Design the table top that holds a rack of pipette tips while a robot's head presses into all 96 of them with 800 N. Measure from the middle of its underside.

- It rests on the shoulders of four 5 mm posts at (±57.5, ±38.5). Their 3.98 mm spigots rise to 7 mm above the underside, and their upper ends must stand at least 2.5 mm free to locate the rack.
- The rack is a thin plastic box, open below, 119.4 x 81.4 mm inside. Its shelf, which carries the tips, has its underside 8.0 mm above the rack's foot. The thin walls must not take the pressing force.
- Tips hang through the shelf in 12 x 8 places at 9 mm pitch, centred. They are at most 6.0 mm thick below it and reach far below the table top.
- Two M3 screws lie 39 mm below at (±40.5, 4.5); a 2 mm key must reach them from above.
- Room: 128 x 86 mm. Laboratory air. 160 a year.

The force should go from the shelf straight into metal. So a boss of 112 x 76 mm fills the rack from below. It is 8.2 mm high against the shelf's 8.0, which leaves the rack's foot hanging 0.2 mm clear. The plate round it is 122 x 84 mm and 4 mm thick, and lets the spigots stand 3 mm proud. Corners of 6 mm radius keep the boss clear of them.

Ninety-six holes of 6.5 mm pass the tips with at least 0.25 mm all round. Two of them lie over the screws and let the key through, so no extra holes are needed.

Between the posts the top works as a beam of 115 mm: 800 x 115 / 8 = 11,500 N mm. Through a line of eight holes, 24 mm of width remain at 12.2 mm thickness, so the stress is 11,500 / 595 = 19 MPa. That is low for 6061. It is milled from both sides, drilled, reamed 4 mm for the spigots and anodised.

The model, in build123d:

```python
"""Stand top. Its boss fills the rack up to the shelf, and bears the 800 N that press the tips on right under their collars."""

import math
from build123d import *

WELL_PITCH = 9
WELLS = [(WELL_PITCH * (i - 5.5), WELL_PITCH * (k - 3.5)) for i in range(12) for k in range(8)]
STAND_TOP_T = 4
STAND_SPIGOT = 4
STAND_PITCH = (115, 77)
STAND_HOLE = 6.5
STAND_BOSS = (112, 76)
STAND_BOSS_R = 6
STAND_BOSS_H = 8.2
RACK_L = 122
RACK_W = 84
UP = (0, 0, 1)
DOWN = (0, 0, -1)
HERE = [Location()]


def span(half, middle=0):
    return middle - half, middle + half


def size(limits):
    return limits[1] - limits[0]


def corners(x, y):
    return [(-x, -y), (x, -y), (x, y), (-x, y)]


def rectangle(x, y, r=0):
    return [(x[0], y[0], r), (x[1], y[0], r), (x[1], y[1], r), (x[0], y[1], r)]


def facing(point, way, across=None):
    """A place whose z axis points along way."""
    return Plane(point, z_dir=way, x_dir=across).location


def rounded_face(points):
    """The face within corners (x, y) or (x, y, radius)."""
    spots, ends, edges = [Vector(*p[:2]) for p in points], [], []
    for k, p in enumerate(points):
        a, b = (spots[k - 1] - spots[k]).normalized(), (spots[(k + 1) % len(spots)] - spots[k]).normalized()
        r, half = p[2] if len(p) > 2 else 0, math.radians(a.get_angle(b)) / 2
        ends.append((spots[k] + a * (r / math.tan(half)), spots[k] + b * (r / math.tan(half))))
        if r:
            edges.append(Edge.make_three_point_arc(ends[-1][0], spots[k] + (a + b).normalized() * (r / math.sin(half) - r), ends[-1][1]))
    edges += [Edge.make_line(ends[k - 1][1], ends[k][0]) for k in range(len(ends)) if (ends[k - 1][1] - ends[k][0]).length > 1e-6]
    return Face(Wire.combine(edges)[0])


def prism(plane, outline, limits, holes=(), mode=Mode.ADD):
    """An outline with its holes, extruded between two distances from the plane."""
    with BuildSketch(plane.offset(limits[0])) as section:
        add(rounded_face(outline))
        for hole in holes:
            add(rounded_face(hole), mode=Mode.SUBTRACT)
    extrude(section.sketch, amount=size(limits), dir=plane.z_dir, mode=mode)


def revolved(profile):
    """The solid of an outline (radius, z) turned about the z axis."""
    return Solid.revolve(Plane.XZ * rounded_face(profile), 360, Axis.Z)


def turned(profile, places=HERE, mode=Mode.ADD):
    with Locations(*places):
        add(revolved(profile), mode=mode)


def bore(d, depth, points, way=DOWN, lead=0):
    """Holes from the points along way, with a lead-in chamfer at the mouth."""
    mouth = [(d / 2 + lead, 0), (d / 2, lead)] if lead else [(d / 2, 0)]
    turned([(0, 0), *mouth, (d / 2, depth), (0, depth)], [facing(p, way) for p in points], Mode.SUBTRACT)


def level(points, z):
    return [(*p, z) for p in points]


STAND_POSTS = corners(STAND_PITCH[0] / 2, STAND_PITCH[1] / 2)

high = STAND_TOP_T + STAND_BOSS_H
with BuildPart() as top:
    prism(Plane.XY, rectangle(span(RACK_L / 2), span(RACK_W / 2), 2), (0, STAND_TOP_T))
    prism(Plane.XY, rectangle(span(STAND_BOSS[0] / 2), span(STAND_BOSS[1] / 2), STAND_BOSS_R), (STAND_TOP_T, high))
    bore(STAND_HOLE, high, level(WELLS, high))
    bore(STAND_SPIGOT, STAND_TOP_T, level(STAND_POSTS, 0), UP, 0.3)

result = top.part
```
